The battery of our survey drone is changed through the belly, after every flight and often with gloves on. Please design the cover; we build 200 a year.

Take the centre of the bay as datum. The clear opening is 150 wide and 262 long. Round it runs a flange 11 wide, set 1.0 below the belly's outer surface, inside a recess of 172 × 284 with 17 mm corners. A foam strip 10 wide and 2 thick lies on the flange and should be squeezed to 1.4. Six M3 nuts are bonded into the flange, at x ±65, y ±136.5 and at x ±80.5, y 0; their barrels, 5 in diameter, stand 1.4 above it and stop the cover. The cover follows the belly's gentle double curve and may stand up to 2 mm proud. A separate stiffening rib will be bonded inside it, 1 mm within the clear opening.

The battery doesn't rest on the cover. Suction reaches 570 Pa. It must keep out dust and splashes.

Suction pulls with only 570 Pa × 0.171 × 0.283 m = 28 N, so sealing matters more than strength. I vacuum-form the cover from ABS to the belly's own curve, 0.8 mm thick, then drill, trim and paint it.

With the foam at 1.4 mm, the outer face stands 1.2 mm proud, inside the limit. The outline is 171 × 283 with 16.5 mm corners, which leaves 0.5 mm to the recess all round.

Six M3 thumb screws hold it, so no tool is needed. A rubber washer 7 mm wide and 1 mm thick under each head keeps splashes out of its hole. Their 3.4 mm holes lie on the middle of the flange: four at x ±65, y ±136.5, and one halfway along each flank at x ±80.5. Up to 137 mm lies between neighbours. A bare 0.8 mm sheet would lift there, and the bonded rib carries the pressure across.

CAD program (build123d, mm):

```python
"""Battery hatch, drawn where it lies in the aircraft: y runs aft from the nose and z up, so the bay's centre is at x = 0, y = 347, and the outer face points down."""

import functools
import math
from build123d import *

GLUE = 0.1
BODY_WALL = 0.8
CLEARANCE = {3: 3.4, 4: 4.5}  # holes for M3 and M4
SINK = 1.2  # a skin's nose stands upright this far past the seam, which gives it draft
ROOT_X, ROOT_LE, ROOT_TE = 250, 270, 725
WING_SWEEPS = (31.7, 23.7)  # leading and trailing edge
CURVED = 0.74  # share of the chord that is curved; a straight wedge follows
STATIONS = (0, 0, 0.1, 0.3, 0.6, 1)  # control points of a section, as shares of its curved part
WEDGE = 0.096  # slope of each side toward the trailing edge
WING_FOIL = {1: (0.033, 0.075, 0.125, WEDGE), -1: (0.026, 0.030, 0.026, WEDGE)}  # reflexed, 11% thick: three heights and the wedge
HULL_END = 1165
HULL_EDGE = 255
NOSE_X = (0, 65, 125, 130, 145, 195, 225, HULL_EDGE)
NOSE_Y = (6, 6, 160, 155, 200)  # hull_surface adds three more, which lie on the wing's leading edge
TAIL_X = (0, 70, 92, 60, 46, 70, 225, HULL_EDGE)
HUMP = (1, 1, 0.84, 0.38, 0, 0, 0, 0)  # how much of the spine's height each has
TAPER_FROM, TAPER = 400, (0, 0, 0.3, 0.56, 1)  # how the sections pass from NOSE_X to TAIL_X
SPINE = {1: (24, 44, 134), -1: (33, 72, 112)}  # control heights of back and belly
CONE_Y, CONE_H, CONE_END_H = 700, 68, 28.5  # where the straight tail cone begins, and its half heights
FLANK = 0.00011  # how fast the wing's fillet fades into the cone
BATTERY_Y, EQUIPMENT_Y, PAYLOAD_Y = 347, 665, 576
BATTERY_BAY, EQUIPMENT_BAY = (150, 262), (124, 290)  # clear openings in the belly
HATCH_LAND, RIM_W, HATCH_GAP, HATCH_SCREW_IN = 11, 17, 0.5, 10  # the end screws stand this far in from the opening's sides
SEAL_SQUEEZED = 1.4
RIM_DEPTH = BODY_WALL + 2 * GLUE
HATCH_PROUD = BODY_WALL + SEAL_SQUEEZED - RIM_DEPTH
PAYLOAD_WAY_D = 92


def tan(degrees):
    return math.tan(math.radians(degrees))


def bezier(values, t):
    n = len(values) - 1
    return sum(math.comb(n, i) * t**i * (1 - t) ** (n - i) * v for i, v in enumerate(values))


def wing_chord(s):
    """Leading edge and chord at s."""
    le, te = ROOT_LE + s * tan(WING_SWEEPS[0]), ROOT_TE + s * tan(WING_SWEEPS[1])
    return le, te - le


def foil_heights(chord, shape, sink=SINK):
    """Control heights of one side of a section; the last two lead into its wedge."""
    *heights, wedge = shape
    return [-sink, *(chord * h for h in heights), *(chord * wedge * (1 - CURVED * k) for k in STATIONS[-2:])]


def foil_height(chord, shape, share):
    if share >= CURVED:
        return chord * shape[-1] * (1 - share)
    return bezier(foil_heights(chord, shape), math.sqrt(max(share, 0) / CURVED))


def smooth(points):
    return Edge.make_spline([Vector(p) for p in points], parameters=list(range(len(points))))


def straight(*points):
    return [Edge.make_line(a, b) for a, b in zip(points, points[1:])]


def hull_surface(u, t, side):
    """A point of the body's back (1) or belly (-1): u runs from the spine (0) to the wing root (1), t from the nose to the tail."""
    across = abs(u)
    front = bezier([*NOSE_Y, *(wing_chord(x - ROOT_X)[0] for x in NOSE_X[-3:])], across)
    station = HULL_END * t * t
    y = station + front * (1 - t * t)
    taper = bezier(TAPER, max(y - TAPER_FROM, 0) / (HULL_END - TAPER_FROM))
    x = bezier(NOSE_X, across) * (1 - taper) + bezier(TAIL_X, across) * taper
    te = sum(wing_chord(x - ROOT_X))
    wing = foil_height(te - front, WING_FOIL[side], (y - front) / (te - front)) - FLANK * max(y - te, 0) ** 2
    slope = (CONE_H - CONE_END_H) / (HULL_END - CONE_Y)
    controls = [-SINK, *SPINE[side], CONE_H + slope * CONE_Y * (1 - STATIONS[-2]), CONE_H]
    spine = bezier(controls, math.sqrt(station / CONE_Y)) if station < CONE_Y else CONE_H - slope * (station - CONE_Y)
    hump = bezier(HUMP, across)
    return Vector(math.copysign(x, u), y, side * (hump * spine + (1 - hump) * wing))


def hull_point(u, t, side, depth):
    """The point depth under the surface, and the way out."""
    here, step = hull_surface(u, t, side), 1e-4
    out = (hull_surface(u + step, t, side) - hull_surface(u - step, t, side)).cross(hull_surface(u, t + step, side) - here).normalized() * side
    return here - out * depth, out


@functools.cache
def hull_at(x, y, side, depth=0.0):
    """The plane that touches the back or belly above (x, y), depth under its surface, facing out."""
    u, t = abs(x) / HULL_EDGE, math.sqrt(y / HULL_END)
    for _ in range(20):
        here, out = hull_point(u, t, side, depth)
        dx, dy = abs(x) - here.X, y - here.Y
        if math.hypot(dx, dy) < 1e-3:
            break
        a, b = ((hull_point(u + du, t + dt, side, depth)[0] - here) * 1000 for du, dt in ((1e-3, 0), (0, 1e-3)))
        area = a.X * b.Y - a.Y * b.X
        u += max(-0.1, min(0.1, (dx * b.Y - dy * b.X) / area))
        t = max(t / 2, t + (a.X * dy - a.Y * dx) / area)
    return Plane((x, y, here.Z), z_dir=(math.copysign(1, x) * out.X, out.Y, out.Z))


@functools.cache
def hull_loft(side, depth):
    """The back or belly as a solid, depth under its skin, closed well beyond the seam."""
    wires = []
    for i in range(-20, 21):
        line = [hull_point(i / 20, j / 40, side, depth)[0] for j in range(41)]
        if abs(i) == 20:
            line = [Vector(math.copysign(HULL_EDGE, i), p.Y, p.Z) for p in line]
        floor = [Vector(p.X, p.Y, -side * (120 + depth)) for p in (line[-1], line[0])]
        wires.append(Wire([smooth(line), *straight(line[-1], *floor, line[0])]))
    return Solid.make_loft(wires)


BAYS = {"battery": (BATTERY_Y, BATTERY_BAY), "equipment": (EQUIPMENT_Y, EQUIPMENT_BAY)}


def hatch_screws(bay, depth=0.0):
    """A plane on the belly for each screw of that bay's hatch, depth under the skin's surface."""
    y, (width, length) = BAYS[bay]
    ends = [(x, y + way * (length + HATCH_LAND) / 2) for way in (-1, 1) for x in (HATCH_SCREW_IN - width / 2, width / 2 - HATCH_SCREW_IN)]
    flanks = [(way * (width + HATCH_LAND) / 2, y) for way in (-1, 1)]
    return [hull_at(*point, -1).offset(-depth) for point in ends + flanks]


def bay_outline(bay, more):
    """A bay's opening in plan, grown by more all round; a rim's outside has square corners."""
    y, (width, length) = BAYS[bay]
    with BuildSketch() as outline, Locations((0, y)):
        Rectangle(width + 2 * more, length + 2 * more)
        if more != RIM_W:
            fillet(outline.vertices(), 6 + more)
    return outline.face()


def under(face):
    """All that lies under a face in plan."""
    return Solid.extrude(face, (0, 0, -110))


def bore(plane, d, reach=4):
    """A hole through a skin, square to it."""
    return Solid.make_cylinder(d / 2, 2 * reach, plane.offset(-reach))


def belly_patch(bay, inner, outer, depth, thickness, hole_d):
    """A piece of the belly's shape round a bay, from inner (None: no opening) to outer beyond its clear opening."""
    outline = bay_outline(bay, outer)
    if inner is not None:
        outline = Face(outline.outer_wire(), [bay_outline(bay, inner).outer_wire()])
    with BuildPart() as patch:
        add(hull_loft(-1, depth) & under(outline))
        add(hull_loft(-1, round(depth + thickness, 3)), mode=Mode.SUBTRACT)
        add([bore(plane, hole_d) for plane in hatch_screws(bay)], mode=Mode.SUBTRACT)
    return patch.part


def payload_way(d=PAYLOAD_WAY_D):
    """The opening in the equipment hatch through which the payload's mount reaches, in plan."""
    with BuildSketch() as opening, Locations((0, PAYLOAD_Y)):
        Circle(d / 2)
    return opening.face()


bay = "battery"

with BuildPart() as hatch:
    add(belly_patch(bay, None, HATCH_LAND - HATCH_GAP, -HATCH_PROUD, BODY_WALL, CLEARANCE[3]))
    if bay == "equipment":
        add(under(payload_way()), mode=Mode.SUBTRACT)

result = hatch.part
```
